Four of these hold a 200 mm wafer by its edge on a moving carrier in vacuum.

1. Each presses into a 3.0 mm through hole in a 3.5 mm aluminium plate. The hole is 102.5 mm from the wafer's centre.
2. The wafer is 0.725 mm thick, and its underside lies 1 mm above the plate.
3. Once seated, it has 0.2 mm of play on the radius.
4. A wafer set down 1.5 mm off centre must slide into place by itself.
5. No metal may touch the wafer, which can be at 120 °C. Its share of the weight is 0.13 N.
6. A worn support is pushed out from below and replaced on site.

Number needed: 240 a year.

PPSU stands 120 °C and is no metal. At 240 a year the piece is turned from rod, which needs no mould; every surface is round about one axis.

A ledge 9 mm across and 1 mm thick sets the wafer's height and reaches 2 mm under its edge. On it stands a peg of 4.6 mm. With the hole 102.5 mm out, the peg's inner side lies at 100.2 mm, which gives the 0.2 mm of play. The peg's foot is upright for 0.8 mm, just more than the wafer's thickness, so a seated wafer can't ride up the slope.

Above the foot the peg narrows to 0.8 mm, 5.5 mm above the ledge. The cone catches a wafer up to 1.9 + 0.2 = 2.1 mm off centre. At 1.5 mm the wafer's far edge lies at 98.5 mm. The ledge reaches in to 102.5 − 4.5 = 98 mm, which puts 0.5 mm under that edge, or 0.4 mm if the wafer is 0.1 mm small on the radius. A ledge of 8 mm would end just at 98.5 mm: the small wafer would drop beside it on to the aluminium, and the 1 mm step would keep it from sliding home, which misses needs 4 and 5. At one of the four holes the side of the 9 mm ledge overhangs the plate's bevelled edge by 0.4 mm, clear of where the wafer rests. The self-seating still has to be tested.

The stem is 3.05 mm, a press fit, and 2.8 mm long. It ends 0.7 mm inside the plate, where a pin can find it.

The part in OpenSCAD (millimetres):

```openscad
// Edge support.

$fn = 96;

EDGE = 0.3;  // broken edge
// the cones catch a wafer up to 2 aside, the upright feet hold it
PEG_D = 4.6;
PEG_TIP_D = 0.8;
PEG_FOOT = 0.8;
PEG_H = 5.5;
LEDGE_D = 9;  // keeps 0.5 under the far edge of a wafer 1.5 aside
LEDGE_T = 1;
// each pad is pressed in, and pushed out from below when worn
STEM_D = 3;
STEM_L = 2.8;
STEM_PRESS = 0.05;

// (diameter, z) points
STEM_PROFILE = [
    [STEM_D + STEM_PRESS - 2 * EDGE, -STEM_L],
    [STEM_D + STEM_PRESS, -STEM_L + EDGE],
    [STEM_D + STEM_PRESS, 0]
];
SUPPORT_PROFILE = concat(STEM_PROFILE, [
    [LEDGE_D, 0],
    [LEDGE_D, LEDGE_T],
    [PEG_D, LEDGE_T],
    [PEG_D, LEDGE_T + PEG_FOOT],
    [PEG_TIP_D, LEDGE_T + PEG_H]
]);

// The half section of a turned piece, for rotate_extrude.
module half_section(outside) {
    polygon(concat(
        [[0, outside[0][1]]],
        [for (p = outside) [p[0] / 2, p[1]]],
        [[0, outside[len(outside) - 1][1]]]
    ));
}

rotate_extrude()
    half_section(SUPPORT_PROFILE);
```
